On a serving robot, a U-shaped aluminium carrier with 2 mm walls, 384 mm apart inside and 252 mm from front to back, holds a lower tray, and this part closes it above, bears the upper tray and hangs the whole unit on the robot's two hands. Taking the part's middle as datum, the hands offer M5 threads 157 mm to each side, 47 mm ahead and 57 mm behind, on flat steel pads 24 mm wide whose front ends lie 55 mm ahead. All 7.5 kg of dishes may stand on the upper tray, or a guest may lean with 200 N on the front edge above one hand; the unit hangs ahead of the robot's wheels, so weight counts in each of the 200 made a year.

Weight ahead of the wheels rules out steel, so this is 5052 aluminium sheet. Thickness follows from the span of 314 mm between the hands. With 74 N in the middle, 3 mm sags 314³ x 74 / (48 x 70,000 x 567) = 1.2 mm; 2 mm would sag about 4 mm.

Leaning on the front edge, 71 mm ahead of a pad, gives 14.2 N m. If only a 100 mm wide strip works, that is 95 MPa, half of what the alloy bears; in 2 mm sheet it would be 213 MPa, and the edge would stay bent.

The sheet is laser-cut and bent down at both sides. The flanges stand 20 mm tall and 384 mm apart outside, so they lie flat against the carrier's walls for spot welds. The shelf needs no screws through the walls, and the carrier becomes a closed frame. Four 5.5 mm holes take M5 screws from above. Shelf and carrier are coated together after welding.

CAD program (CadQuery, mm):

```python
"""Tray shelf. Its middle is at x = y = 0 and its front faces -y; z counts from the floor under the robot, so its top lies at 1025."""

import math

import cadquery as cq

CLEAR = {3: 3.4, 4: 4.5, 5: 5.5, 6: 6.6}  # clearance holes by thread
THIN, THICK = 2, 3  # sheet metal; bends have one thickness of inside radius
SHOULDER, ARM_LEAN = cq.Vector(166, -6, 1152), 3.6
WRIST = cq.Vector(0, -256, -146)
PALM_PLATE_Y = -312
PALM_HOLES = (0, 104)
CARRIER_W = 388
CARRIER_D = 252
CARRIER_Y = -317
SHELF_Z, SHELF_FLANGE = 1022, 20
SHELF_TOP = SHELF_Z + THICK
SHELF_W = CARRIER_W - 2 * THIN

LEAN = math.radians(ARM_LEAN)
PALM_X = SHOULDER.x + WRIST.x * math.cos(LEAN) + WRIST.z * math.sin(LEAN)

# the space between the flanges
inside = (
    cq.Workplane("XY", origin=(0, 0, SHELF_TOP - SHELF_FLANGE))
    .box(SHELF_W - 2 * THICK, CARRIER_D, SHELF_FLANGE - THICK, centered=(True, True, False))
    .edges("|Y and >Z")
    .fillet(THICK)
)

# bent sheet, with its four corners rounded
shelf = (
    cq.Workplane("XY", origin=(0, 0, SHELF_TOP - SHELF_FLANGE))
    .box(SHELF_W, CARRIER_D, SHELF_FLANGE, centered=(True, True, False))
    .edges("|Y and >Z")
    .fillet(2 * THICK)
    .cut(inside)
    .edges("|X and <Z")
    .fillet(2)
)

# palm screws
shelf = (
    shelf.faces(">Z")
    .workplane(origin=(0, PALM_PLATE_Y - CARRIER_Y, SHELF_TOP))
    .rarray(2 * PALM_X, PALM_HOLES[1], 2, 2)
    .hole(CLEAR[5])
)

result = shelf
```
